A drone's spray lance folds in the middle, and this piece joins the hinge to the swinging nozzle head. From the hinge's parting face, the hinge's sleeve is bored 25.1 mm from 11 to 44 mm, and the head's sleeve, of the same bore, from 716 mm to its seat at 738 mm; a hose clip bored 25 mm grips this piece at 408 mm; the nozzle swings 22.5° each way at 1.5 Hz about an upright axis at 816 mm. Epoxy and a clamp screw hold this piece in the hinge's sleeve, and two clamp screws hold it in the head's. The 0.4 kg head lands with up to 3 g, the jet pushes back with 35 N on a line through that axis, 49 mm below the boom, and a 3 mm lead must pass from end to end. It works in spray, and 300 are needed a year.

The piece must be stiff sideways, light and hollow, so it is a plain tube, sawn from 25 mm 7075-T6 to 727 mm, chromate conversion coated inside and out, and painted between the sleeves. That length fills both sleeves to their seats and needs no holes. The ends are masked and stay free of paint, 33 mm at the hinge and 22 mm at the head: paint would take up the 0.1 mm of play, and the epoxy would hold no better than the paint under it. The conversion coat is only about 1 µm thick, so it leaves the play, and the epoxy holds well on it. Without it, spray that creeps in through the sleeves' slits would corrode the bare 7075.

The worst section is at the hinge sleeve's mouth, 772 mm from the swing axis. Full swing pushes sideways with 35 × sin 22.5° = 13.4 N, or 10.3 N m. The landing, with the tube's own mass, and the jet's offset add about 12 N m downward. Together that is 16 N m on 357 mm³, or 45 MPa.

Stiffness therefore decides the wall. With 0.8 mm the tip's stiffness is 3EI/L³ = 2.1 N/mm, which puts the head's own frequency near 11 Hz on a rigid hinge, seven times the sweep. A 1.5 mm wall would add about 100 g far out on the lance for stiffness that this half does not need.

The part in build123d (millimetres):

```python
"""Front boom. It runs along +x from its hinge end, which lies 11 mm from the hinge's parting face."""

from build123d import *

TUBE_WALL = 0.8
BOOM_D = 25
BOOM_HINGE_Y = -651
BOOM_FLANGE = 11
HEAD_Y = -1467
HEAD_SEAT = 78
UP = (0, 0, 1)
PORT = (1, 0, 0)


def rod(d, length, at=(0, 0, 0), way=UP):
    """A cylinder that starts at a point and runs one way."""
    return Solid.make_cylinder(d / 2, length, Plane(at, z_dir=way))


def tube(d, wall, length):
    return rod(d, length, way=PORT).cut(rod(d - 2 * wall, length, way=PORT))


FRONT_BOOM_L = BOOM_HINGE_Y - BOOM_FLANGE - HEAD_Y - HEAD_SEAT

with BuildPart() as boom:
    add(tube(BOOM_D, TUBE_WALL, FRONT_BOOM_L))

result = boom.part
```
